Please design the cover over three electric motors under the driver's seat of an indoor truck.

Datum: the deck's top at the front left seat post; x to the right, y to the rear. Four posts, 275 mm high, stand at x = 0 and 570, y = 0 and 395. The seat bolts down on them through 14 mm steel sleeves, and the cover must carry none of its load. The tallest motor part reaches 272 mm. The cover has from x = -55 to 622 and from y = -64 to 475 to stand in, and the seat's feet come down at 278 mm.

An 80 mm fan at x = 594, y = 75, centred 42 mm up, blows warm air out to the right. Two 4 mm seat leads come up at x = 250, y = 345. Fitters lift the cover off for service. We build 300 trucks a year.

At 300 a year a large injection mould is hard to justify, so this is ABS with a 3 mm wall, vacuum-formed and then trimmed and drilled. The tool has about 2.7 times the area of its foot, so a 3 mm sheet would end near 1.1 mm. The cover needs 8 mm sheet, blown up before it is drawn onto the tool so that the wall comes out even. Where the top is still thicker than 3 mm at a post, it is milled to 3 mm from beneath, or the seat would clamp the plastic and not the sleeve.

Forming asks for slope and soft corners. The sides lean in by 3°, the upright corners have 55 mm radius at the foot, narrowing to 40 mm at the top, and the top edge has 18 mm. The box is about 670 × 530 mm at its foot and stops 1.5 mm above the deck, so it doesn't grate on the steel.

The top lies at 278 mm and its underside at 275, level with the posts and 3 mm above the tallest motor part. Four 15 mm holes pass the seat's sleeves with 0.5 mm all round. The seat clamps on steel, and the plastic is only held down. A 14 mm hole passes the two leads.

In front of the fan are 25 holes of 10 mm at 14 mm pitch, about 1,960 mm² of opening.

The part in CadQuery (millimetres):

```python
"""Motor cover, drawn where it stands in the truck: x from the truck's middle, y from its nose, z from the floor. The brief's datum lies at (-100, 275, 505)."""

import math
import cadquery as cq

DECK_Z = 505
SEAT_WAY = (150, 620)
SKIN, DRAFT, RIM, TRIM = 3, 2, 15, 1.5  # the wall, the least draft (this cover has 1 degree more), how far the tool runs on below the deck's top, and the gap between deck and cover
COVER_BOX, COVER_Z = (-150, 520, 215, 745), 783
SEAT_PILLARS = [(x, y) for x in (-100, 470) for y in (275, 670)]
FAN_AT, VENT_D, VENT_PITCH = (494, 350), 10, 14
SEAT_SLEEVE = (14, 10.5)
UNITS = {"Fan": (25, 80, 84, 6)}  # bought boxes on two feet: width, depth, height, screw


def oblong(z, x0, x1, y0, y1, r, inset=0):
    x0, x1, y0, y1, r = x0 + inset, x1 - inset, y0 + inset, y1 - inset, r - inset
    m = r * (1 - math.sqrt(0.5))
    return (
        cq.Workplane("XY", origin=(0, 0, z))
        .moveTo(x0, y1 - r)
        .lineTo(x0, y0 + r)
        .threePointArc((x0 + m, y0 + m), (x0 + r, y0))
        .lineTo(x1 - r, y0)
        .threePointArc((x1 - m, y0 + m), (x1, y0 + r))
        .lineTo(x1, y1 - r)
        .threePointArc((x1 - m, y1 - m), (x1 - r, y1))
        .lineTo(x0 + r, y1)
        .threePointArc((x0 + m, y1 - m), (x0, y1 - r))
        .close()
    )


def motor_cover_body(inset=0):
    return (
        oblong(DECK_Z - RIM, *COVER_BOX, 55, inset)
        .extrude(COVER_Z - DECK_Z + RIM - inset, taper=DRAFT + 1)
        .faces(">Z")
        .edges()
        .fillet(18 - inset)
    )


def make_motor_cover():
    x0, x1, y0, y1 = COVER_BOX
    below = (
        cq.Workplane("XY", origin=((x0 + x1) / 2, (y0 + y1) / 2, DECK_Z + TRIM))
        .rect(x1 - x0 + 20, y1 - y0 + 20)
        .extrude(-(RIM + TRIM + 10))
    )
    top = cq.Workplane("XY", origin=(0, 0, COVER_Z - 5))
    pillars = top.pushPoints(SEAT_PILLARS).circle((SEAT_SLEEVE[0] + 1) / 2).extrude(5)
    seat_way = top.pushPoints([SEAT_WAY]).circle(14 / 2).extrude(5)
    vents = (
        cq.Workplane("YZ", origin=(x1 - 12, FAN_AT[1], DECK_Z + UNITS["Fan"][2] / 2))
        .rarray(VENT_PITCH, VENT_PITCH, 5, 5)
        .circle(VENT_D / 2)
        .extrude(14)
    )
    return (
        motor_cover_body()
        .cut(motor_cover_body(SKIN))
        .cut(below)
        .cut(pillars)
        .cut(seat_way)
        .cut(vents)
    )


result = make_motor_cover()
```
